A robot penguin looks ahead with two infrared sensors, each under a cover like this; 10,000 a year. The origin is on the underside of the sensor's base, with y to the rear. The base fills x ±7.6 and y −9.6 to 11.1, is 3 mm thick, and has two snap barbs 3.6 mm wide at each end, centred at x = ±4, their ledges at z = 1.4. On it lies a loose 1 mm circuit board. An emitter and a receiver of 3 mm diameter look forward at x = ±4, z = 7.3, with their tips at y = −9.4; light must not pass directly between them. A cable socket, 11.9 × 4.5 mm, stands at y = 8.8 with its top at z = 10, and fingers must reach its plug. The next eye is 24 mm away.

Light leaking straight across would blind the receiver, so the cover is black ABS with a wall down the middle. This wall is 1.2 mm thick and runs between the two optics down to z = 4. There it meets the board and also holds it down, which saves screws. The bodies of the optics reach back to y = −4.2. A wall that ended at y = −4.5 would let light pass straight across over the last 0.3 mm, so this one runs back to y = −3.5, where the board is free.

Two round windows of 5.2 mm in the face let the 3 mm optics see out. At the back a notch 12.4 mm wide, cut from the roof down to z = 7, bares the plug for fingers. Its edges lean by 3°, so that the two halves of the mould can close on each other there.

The shell is 18 mm wide, 23.5 mm long and 12.8 mm high, with 1.3 mm walls. Four small windows near the lower edge catch the base's barbs with 0.15 mm of play. The face and the rear catches need slides in the mould.

The model, in build123d:

```python
"""Eye shell."""

from math import radians, tan
from build123d import *

DRAFT = 0.6
SHUT_OFF = 3  # degrees on the edges of notches where cavity and core shut on each other
FRAME_T = 3
CATCH_PLAY = 0.15  # a barb snaps this far past its ledge
EYE_HALF = 9
EYE_FRONT = -11
EYE_LIP = -8
EYE_REAR = 12.5
EYE_H = 12.8
EYE_WALL = 1.3
LENS_X, LENS_Z, CATCH_Z = 4, 7.3, 1.4
EYE_SOCKET_Y = 8.8
EYE_BOARD_T = 1


def rect(x0, x1, y0, y1, r=0):
    with BuildSketch() as sketch:
        with Locations(((x0 + x1) / 2, (y0 + y1) / 2)):
            RectangleRounded(abs(x1 - x0), abs(y1 - y0), r) if r else Rectangle(abs(x1 - x0), abs(y1 - y0))
    return sketch.sketch


def outline(*corners):
    """A closed outline through (x, y) or (x, y, corner radius)."""
    points = [c[:2] for c in corners]
    area = sum(a[0] * b[1] - a[1] * b[0] for a, b in zip(points, points[1:] + points[:1]))
    with BuildSketch() as sketch:
        Polygon(*(points if area > 0 else points[::-1]), align=None)
        for x, y, r in (c for c in corners if len(c) == 3):
            fillet(sketch.vertices().sort_by_distance((x, y, 0))[0], r)
    return sketch.sketch


def symmetric(*corners):
    """An outline from its right half."""
    return outline(*corners, *((-c[0], *c[1:]) for c in reversed(corners)))


def discs(points, d):
    with BuildSketch() as sketch:
        with Locations(*points):
            Circle(d / 2)
    return sketch.sketch


def prism(sketch, z0, z1, draft=0, on=Plane.XY):
    """The sketch, true to size at z0 above the plane, drawn out to z1 and narrowing by the draft."""
    solids = [Solid.extrude(face, (0, 0, abs(z1 - z0))) for face in sketch.faces()]
    if draft:
        solids = [s.draft([f for f in s.faces() if abs(f.normal_at().Z) < 0.5], Plane.XY, draft) for s in solids]
    return Part() + ([(s if z1 > z0 else s.mirror(Plane.XY)).moved(on.location * Pos(0, 0, z0)) for s in solids])


def pad(sketch, z0, z1, draft=0, on=Plane.XY):
    add(prism(sketch, z0, z1, draft, on).solids())


def pocket(sketch, z0, z1, draft=0, on=Plane.XY):
    add(prism(sketch, z0, z1, draft, on).solids(), mode=Mode.SUBTRACT)


def eye_catches():
    return [(s * LENS_X - 1.8, s * LENS_X + 1.8) for s in (-1, 1)]


def catch_windows(y0, y1):
    return [prism(rect(x0 - 0.15, x1 + 0.15, CATCH_Z - CATCH_PLAY, CATCH_Z + 1.3), -y0, -y1, on=Plane.XZ) for x0, x1 in eye_catches()]


def plug_notch():
    return prism(rect(-6.2, 6.2, EYE_SOCKET_Y - 2.4, EYE_REAR + 1), EYE_H, 7, SHUT_OFF)


side, wall = lambda z: EYE_HALF - z * tan(radians(DRAFT)), EYE_WALL
with BuildPart() as shell:
    pad(symmetric((EYE_HALF, 0), (side(10.3), 10.3, 1), (6.8, EYE_H, 1)), -EYE_LIP, -EYE_REAR, on=Plane.XZ)
    pad(symmetric((EYE_HALF, 0), (side(11.5), 11.5, 4)), -EYE_LIP, -EYE_FRONT, on=Plane.XZ)
    chamfer([e for e in shell.edges().group_by(Axis.Y)[0] if e.center().Z > 1], 0.8)
    room = prism(rect(wall - EYE_HALF, EYE_HALF - wall, EYE_FRONT + wall, EYE_REAR - wall), 0, EYE_H, DRAFT)
    add(room & prism(symmetric((9, 0), (9, 8.2), (6.2, EYE_H - wall)), -EYE_LIP - wall, -EYE_REAR, on=Plane.XZ), mode=Mode.SUBTRACT)
    add(room & prism(symmetric((9, 0), (9, 6.6), (5.4, 10.2)), -EYE_FRONT, -EYE_REAR, on=Plane.XZ), mode=Mode.SUBTRACT)
    pad(rect(-0.6, 0.6, EYE_FRONT + 1, -3.5), EYE_H - wall, FRAME_T + EYE_BOARD_T, DRAFT)  # light baffle, which runs past the backs of the optics and holds the board down
    add(plug_notch(), mode=Mode.SUBTRACT)
    pocket(discs([(-LENS_X, LENS_Z), (LENS_X, LENS_Z)], 5.2), -EYE_FRONT, -EYE_FRONT - wall - 0.3, on=Plane.XZ)
    add(catch_windows(EYE_REAR, EYE_FRONT), mode=Mode.SUBTRACT)

result = shell.part
```
